We need a support that joins a robot's plastic cover to its frame at the front left, as seen by someone who stands before the robot and faces it. The datum is on top of a 6 mm frame beam, midway between two 8 mm holes for M5 screws from below, 36 mm apart along y. Here x points outward and y forward.

The cover's inner face is at x = 14.2 at beam level and leans inward 1.1 degrees going up. From 42 mm up, a window's 1.5 mm flange lines that face, with 3 mm holes at y = ±18, 45.5 up. The window is see-through from 50 up, and it flexes unless something backs it ahead of a sensor that occupies y = −7 to 3 from 57 up.

A frame rib ends at x = −19, y = 19. The support carries about 20 N of cover and 50 N of push. The same piece should place the window. 50 a year.

The load is small; the work lies in fitting three things at once. A leaning face, a step for the window's flange, two pegs and a lug would take several set-ups to machine. At 50 a year I print it in PA12 from powder, with no tool and no supports.

The foot is 56 mm long, 21 deep and 14 high at the back, so it stays 12 mm clear of the rib. It has two 6 mm holes, 12 deep, for M5 threaded inserts. From there the body slopes into an upright whose outer face follows the cover's lean and is bonded to it over 41.5 mm of height.

Above that the face steps back 1.5 mm for the flange. Two 2.8 mm pegs enter the flange's holes and place the window.

The block stops 48.5 mm up, just below the see-through part. Only a lug 10 mm wide goes on, to 66 mm, at the forward end. It backs the window there and leaves the sensor 15 mm.

CAD program (CadQuery, mm):

```python
"""Mirrored shell block."""

import math
import cadquery as cq

SHELL_X = 335
WALL = 3
DRAFT = 1.1  # the walls lean in so that the shell leaves its tool
SLOT_Z0, SLOT_Z1 = 161, 190
SLOT_Z = (SLOT_Z0 + SLOT_Z1) / 2
PANE_FLANGE_T = 1.5
SIDE_PANE_LAP = 8
PEG_D = 2.8
PEG_OUT = 4.5
BLOCK_SCREW_X, BLOCK_DEPTH, BLOCK_FOOT, BLOCK_BACK = 319, 21, 14, 4  # blocks that carry the shell
BLOCK_LENGTH = 56
BLOCK_PITCH = 36
LUG_W, LUG_TOP = 10, 177  # a lug on each front block stands behind the side pane and backs it
BEAM_Z, BEAM_T = 105, 6


def tan(degrees):
    return math.tan(math.radians(degrees))


def shell_block(foot_z, length, pitch, face, peg_z):
    """A block on a beam, x outward from its screws. face: (depth inside the wall, height over the floor) up its bonded side and over its top."""
    def spot(depth, z):
        return (SHELL_X - WALL + (SLOT_Z - z) * tan(DRAFT) - BLOCK_SCREW_X - depth, z - foot_z)

    back, (peg_x, peg_height) = spot(BLOCK_DEPTH, foot_z)[0], spot(PANE_FLANGE_T, peg_z)
    block = (
        cq.Workplane("XZ")
        .polyline([(back, 0), *[spot(*p) for p in face], (back, BLOCK_FOOT)])
        .close()
        .extrude(length / 2, both=True)
    )
    pegs = (
        cq.Workplane("YZ", origin=(peg_x, 0, peg_height))
        .pushPoints([(way * pitch / 2, 0) for way in (1, -1)])
        .circle(PEG_D / 2)
        .extrude(PANE_FLANGE_T - 0.2, both=True)
    )
    holes = (
        cq.Workplane("XY")
        .pushPoints([(0, way * pitch / 2) for way in (1, -1)])
        .circle(3)
        .extrude(12)
    )
    return block.union(pegs).cut(holes)


hand = -1

foot, step, top, inside = BEAM_Z + BEAM_T, SLOT_Z0 - SIDE_PANE_LAP - 0.5, SLOT_Z0 - 1.5, PANE_FLANGE_T + BLOCK_BACK
face = [(0, foot), (0, step), (PANE_FLANGE_T, step), (PANE_FLANGE_T, LUG_TOP), (inside, LUG_TOP), (inside, foot + 2 * BLOCK_FOOT)]
body = shell_block(foot, BLOCK_LENGTH, BLOCK_PITCH, face, SLOT_Z0 - PEG_OUT)

result = body.cut(
    cq.Workplane("XY", origin=(0, hand * LUG_W, top - foot))
    .box(4 * BLOCK_DEPTH, BLOCK_LENGTH, LUG_TOP, centered=(True, True, False))
)
```
